Design the mount for a telescope's small second mirror, which hangs face down on a satellite. One is made a year. Heights are from the mirror's flat back, positive upward.

- Mirror: 84 mm across, 11.5 mm thick, 152 g. It must not be strained when the metal warms or cools.
- Above, a fixed hub clamps the mount through three loose spacers, 9 mm across, whose lower ends lie at 10. M4 screws come from above on a 42 mm circle.
- For alignment the mount must shift 0.75 mm any way. Three radial M4 set screws in the hub push on it at height 24, inside a 14 mm bore. The hub's recess above the mirror is 54 mm wide. Its mouth is at 5.5, and whatever is wider must stay below that.
- Stray light has to be blocked round the mirror, down to -65.5. Nothing may be wider than 95 mm.
- It sees 12 g and vacuum.

Mount and light shield can be one turned piece, which saves a joint near the mirror. I use 6061-T6, anodised black.

The mirror's back lies on a narrow seat, from 78 mm out to its edge, and the middle is relieved by 0.5 mm so that it cannot rock. A land 2 mm high with 0.15 mm of play centres it while the silicone cures. Below the land the bore opens to 88 mm, which leaves a 2 mm elastic layer round the glass.

The same wall runs on down to -65.5 as a hood, 1.5 mm thick and 91 mm outside.

Upward, a 50 mm boss takes the spacers and three M4 threads. In the 54 mm recess it can move 2 mm each way. A 12 mm stem, reaching up to 28.5, gives the set screws something to push on and has 1 mm all round in its bore. A 5 mm hole through the stem vents the space behind the mirror.

The part in CadQuery (millimetres):

```python
"""Mirror holder. A hood in which the secondary mirror lies on a narrow seat, centred by a land and bonded round its edge."""

import cadquery as cq

LEAD_IN = 0.5
BARREL_H = 286
SPIGOT_H = 14
MIRROR_CELL_T = 14
SECONDARY_D = 84
SECONDARY_Z = 274
SECONDARY_T = 11.5
SECONDARY_BOND = 2
LAND_H = 2
GLASS_PLAY = 0.15
HOOD_Z = 220
HOOD_WALL = 1.5
SPIDER_BOSS = (26, 28)
HOLDER_STEM = 12
HOLDER_FLOOR = 4
HOLDER_BOSS = (50, 6)
HOLDER_CIRCLE = 42


def turn(points):
    """Revolves an outline of (diameter, z) about z."""
    outline = cq.Workplane("XZ").polyline([(d / 2, z) for d, z in points]).close()
    return outline.revolve(360, (0, 0), (0, 1))


SPIDER_Z, HOLDER_Z = MIRROR_CELL_T + BARREL_H - SPIGOT_H, SECONDARY_Z + SECONDARY_T
SPACER_Z, HOOD_BORE = HOLDER_Z + HOLDER_FLOOR + HOLDER_BOSS[1], SECONDARY_D + 2 * SECONDARY_BOND

top, mouth, outside, seat, land = SPIDER_Z + SPIDER_BOSS[1] - HOLDER_Z, HOOD_Z - HOLDER_Z, HOOD_BORE + 2 * HOOD_WALL, SECONDARY_D - 6, SECONDARY_D + GLASS_PLAY
boss, back = HOLDER_BOSS[0], SPACER_Z - HOLDER_Z
holder = turn([(0, 0.5), (seat, 0.5), (seat, 0), (land, 0), (land, -LAND_H), (HOOD_BORE, -LAND_H - SECONDARY_BOND), (HOOD_BORE, mouth), (outside, mouth),
               (outside, HOLDER_FLOOR), (boss, HOLDER_FLOOR), (boss, back), (HOLDER_STEM, back), (HOLDER_STEM, top - LEAD_IN), (HOLDER_STEM - 1, top), (0, top)])
holder = (
    holder.copyWorkplane(cq.Workplane("XY", origin=(0, 0, back)))
    .polarArray(HOLDER_CIRCLE / 2, 45, 360, 3)
    .hole(4, back)
)
holder = holder.copyWorkplane(cq.Workplane("XY", origin=(0, 0, top))).hole(5, top)  # vent

result = holder
```
